Top plate of the tilting drive that turns a drawing robot's two arm cranks. Origin on the cranks' axis, z from the table.

- Seat: four 6 mm posts, top z 74.5, at (-9.5, ±28), (-9.5, ±48), and a wall of 58.3 radius that stands only from x -17.5 to -2.2.
- Motor above, face z 76.5, shaft on the axis, 9 mm pilot, screws (-8, ±17.5), 34 N mm.
- Ball bearing 15 × 4 on the axis, z 70–74; its inner ring turns.
- Torsion spring round the bearing, inner radius 9.9, up to 17 N mm. Its fixed leg bears at radius 15.5, 215°; the wound free leg parks at radius 20, 96°.
- Cranks sweep the right half at z 57–63; keep fingers out above them. Within radius 56 the upper one's keel stands higher, up to z 67.7, and its spring peg, at radius 25, up to z 74.
- Driver access to screws at (-12, ±38.5), (33, ±38.5), and an 8 mm head at (0, -40).
- Fixed rims surround it at radius 60.6.
- 30,000 a year.

Motor face and post tops are 2 mm apart, so the cover is a 2 mm plate. I mould it in ABS with a radius of 58.5 mm, which leaves 2.1 mm to the rims for the tilt.

The bearing sits in a collar 18.4 mm across at its end. Six small ribs inside it are crushed as the bearing goes in, which takes up the moulding's scatter. A 0.5 mm step carries only the outer ring, so the inner one turns free. The same collar centres the spring, and two 2.5 mm pegs take its legs: one for good, one until the crank takes over. Collar and pegs end at z 68.2, 0.5 mm above the crank's keel.

Over the right half a skirt, 1.4 mm thick, hangs to z 65.3 and leaves 2.3 mm above the cranks. The motor's screws need more depth than the plate has, so their bosses reach 9 mm down from its top. Rings under the plate centre it on the posts, and holes of 6.5 and 9 mm let the driver through.

The part in build123d (millimetres):

```python
"""Cradle cover."""

import math
from build123d import *

PLATE = 2  # inner mouldings
DRAFT = 1
FINE_DRAFT = 0.7  # ribs, bosses and bores
PIN_DRAFT = 0.6  # holes for tapping screws
LEAD_IN = 0.4
CORNER = 0.9  # inside radius where two walls meet
PLAY = 0.2  # on the diameter of a moulded running fit
CASE_CLEAR = 3.2
CASE_BOSS = 6
LARGE_PILOT = 2.8
LARGE_BOSS = 7
SHORT_SCREW = 6.5
BOSS_ROOT = 0.5  # fillet
NEST_D, NEST_H = 8.8, 1.5  # ring that locates a plate on a boss
BODY_R = 68.5  # at the seam
SEAM_Z = 60
CHASSIS_SCREWS = ((-12, -38.5), (33, -38.5), (-12, 38.5), (33, 38.5))
ACCESS_D = 6.5  # holes in the cover for the driver
LIMIT_AT = (0, -40)
GUARD_R = 58.8
GUARD_WALL, GUARD_HEAD_Z = 1.4, 65.3
CRADLE_BACK_X = -18
MOTOR_GAP = 16.5  # from the cranks' plane to each motor's face
MOTOR_BOSS_H = 9
COVER_SCREWS = [(-9.5, y) for y in (-48, -28, 28, 48)]
BEARING_D = 15
BEARING_H = 4
BEARING_RING_T = 0.8
SEAT_D = 18.4
SEAT_H = 6.3
SEAT_STEP = 0.5
TORSION_WIRE = 0.6
TORSION_R = 10.2
HOOK_D = 2.5
CRANK_HOOK_R = 25
PLATE_HOOK = (15.5, 215)
PARK_R, PARK_ANGLE = 20, 0.5  # peg that holds a wound spring's leg, so far past its place, until the crank takes it over
COVER_Z = SEAM_Z + MOTOR_GAP
REAR_ANGLE = 87.5
HUB_SCREW = (2.2, 8, 8, 1.8)  # thread, length, washer head, its height
MOTOR_OFFSET = 8
MOTOR_EAR_PITCH = 35
MOTOR_PILOT = 9
CRUSH_RIB_D = 0.6
CRUSH = 0.05


def sin(angle):
    return math.sin(math.radians(angle))


def cos(angle):
    return math.cos(math.radians(angle))


def polar(radius, angle):
    return radius * cos(angle), radius * sin(angle)


def lean(height, draft=FINE_DRAFT):
    """How far a drafted wall of that height leans."""
    return abs(height) * sin(draft) / cos(draft)


MOTOR_SCREWS = [(-MOTOR_OFFSET, side * MOTOR_EAR_PITCH / 2) for side in (-1, 1)]


def turned(*points, arc=360):
    """A solid about z from the corners (radius, z) of its section; a third number rounds that corner."""
    with BuildPart() as body:
        with BuildSketch(Plane.XZ.rotated((0, 0, -arc / 2 if arc < 360 else 0))) as section:
            Polygon(*[point[:2] for point in points], align=None)
            for point in points:
                if len(point) == 3:
                    fillet(section.vertices().sort_by_distance((*point[:2], 0))[0], point[2])
        revolve(axis=Axis.Z, revolution_arc=arc)
    return body.part


def boss(d, root, tip, draft=FINE_DRAFT):
    """A round boss, d across at its tip."""
    return turned((0, root), (d / 2 + lean(tip - root, draft), root), (d / 2, tip), (0, tip))


def bore(d, mouth, end, lead=0.3, draft=0):
    """A pin-cored hole with a lead-in at its mouth."""
    step = math.copysign(lead, end - mouth)
    return turned((0, mouth - step), (d / 2 + 2 * lead, mouth - step), (d / 2, mouth + step), (d / 2 - lean(end - mouth, draft), end), (0, end))


def pilot_hole(d, mouth, end):
    """A drafted hole for a tapping screw, d across where its thread bites."""
    return bore(d + 2 * lean(SHORT_SCREW / 2, PIN_DRAFT), mouth, end, draft=PIN_DRAFT)


def nest(face):
    """A ring under a plate that centres it on a screw boss."""
    inner, tip = (CASE_BOSS + PLAY) / 2, face - NEST_H
    return turned((inner, face), (NEST_D / 2, face), (NEST_D / 2, tip), (inner + 0.3, tip), (inner, tip + 0.3))


def motor_seat(face, way, at=(0, 0)):
    """Bosses and pilot bore for a stepper that sits on that face of a plate; way: +1 if the plate lies above it."""
    with Locations(*[(at[0] + x, at[1] + y) for x, y in MOTOR_SCREWS]):
        add(boss(LARGE_BOSS, face + way * PLATE, face + way * MOTOR_BOSS_H))
        add(pilot_hole(LARGE_PILOT, face, face + way * MOTOR_BOSS_H), mode=Mode.SUBTRACT)
    with Locations(at):
        add(bore(MOTOR_PILOT + PLAY, face, face + way * PLATE), mode=Mode.SUBTRACT)


def cradle_outline(z, inset=0):
    """The guard's circle, cut off square at the back."""
    with BuildSketch(Plane.XY.offset(z)) as outline:
        Circle(GUARD_R - inset)
        with Locations((CRADLE_BACK_X + inset, 0)):
            Rectangle(2 * GUARD_R, 2 * GUARD_R + 2, align=(Align.MIN, Align.CENTER), mode=Mode.INTERSECT)
        fillet(outline.vertices().group_by(Axis.X)[0], 4 - inset)
    return outline.sketch


def crank_bearing(face, way, crank_angle):
    """The collar for an inner crank's ball bearing, the two pegs for its spring, and holes to reach the chassis' screws."""
    root, step, end = [face + way * (PLATE + height) for height in (0, SEAT_STEP, SEAT_H)]
    r, mouth = (BEARING_D + PLAY) / 2, step + way * BEARING_H
    foot, sunk = SEAT_D / 2 + lean(SEAT_H), root - way * BOSS_ROOT
    add(turned((r - BEARING_RING_T, sunk), (foot + BOSS_ROOT + 0.1, sunk), (foot + BOSS_ROOT + 0.1, root), (foot, root, BOSS_ROOT), (SEAT_D / 2, end),
               (r + LEAD_IN, end), (r + lean(BEARING_H), mouth), (r, step), (r - BEARING_RING_T, step)))
    with PolarLocations((BEARING_D + CRUSH_RIB_D) / 2 - CRUSH, 6):  # ribs that the bearing crushes, by 0.1 to 0.2 in all
        add(boss(CRUSH_RIB_D, step, mouth))
    with Locations(polar(*PLATE_HOOK), polar(PARK_R, crank_angle + leg_angle(CRANK_HOOK_R) + PARK_ANGLE - leg_angle(PARK_R))):
        add(boss(HOOK_D, root, end))
    with Locations(*CHASSIS_SCREWS):
        add(boss(ACCESS_D, root + way * CORNER, face, draft=0), mode=Mode.SUBTRACT)


def leg_angle(peg_r):
    """How far round from a peg at that radius the leg that bears on it leaves the coil."""
    return math.degrees(math.acos((TORSION_R + (TORSION_WIRE + HOOK_D) / 2) / peg_r))


under, r = COVER_Z - PLATE, GUARD_R - 0.3
with BuildPart() as cover:
    extrude(cradle_outline(under, GUARD_R - r), amount=PLATE)
    # skirt that closes the guard above the cranks
    root, sunk = r - GUARD_WALL - lean(under - GUARD_HEAD_Z), under + CORNER
    add(turned((r - CORNER, sunk), (r, under), (r - lean(under - GUARD_HEAD_Z), GUARD_HEAD_Z), (r - GUARD_WALL, GUARD_HEAD_Z), (root, under, CORNER), (root - 2 * CORNER, under), (root - 2 * CORNER, sunk), arc=180))
    with BuildSketch(Plane.XZ):
        Polygon((0, under), (0, GUARD_HEAD_Z), (lean(under - GUARD_HEAD_Z, DRAFT), GUARD_HEAD_Z), align=None)
    extrude(amount=BODY_R, both=True, mode=Mode.SUBTRACT)
    motor_seat(COVER_Z, -1)
    crank_bearing(COVER_Z, -1, REAR_ANGLE)
    with Locations(LIMIT_AT):  # way for the limit screw
        add(bore(HUB_SCREW[2] + 1, under, COVER_Z), mode=Mode.SUBTRACT)
    with Locations(*COVER_SCREWS):
        add(nest(under))
        add(bore(CASE_CLEAR, COVER_Z, under), mode=Mode.SUBTRACT)

result = cover.part
```
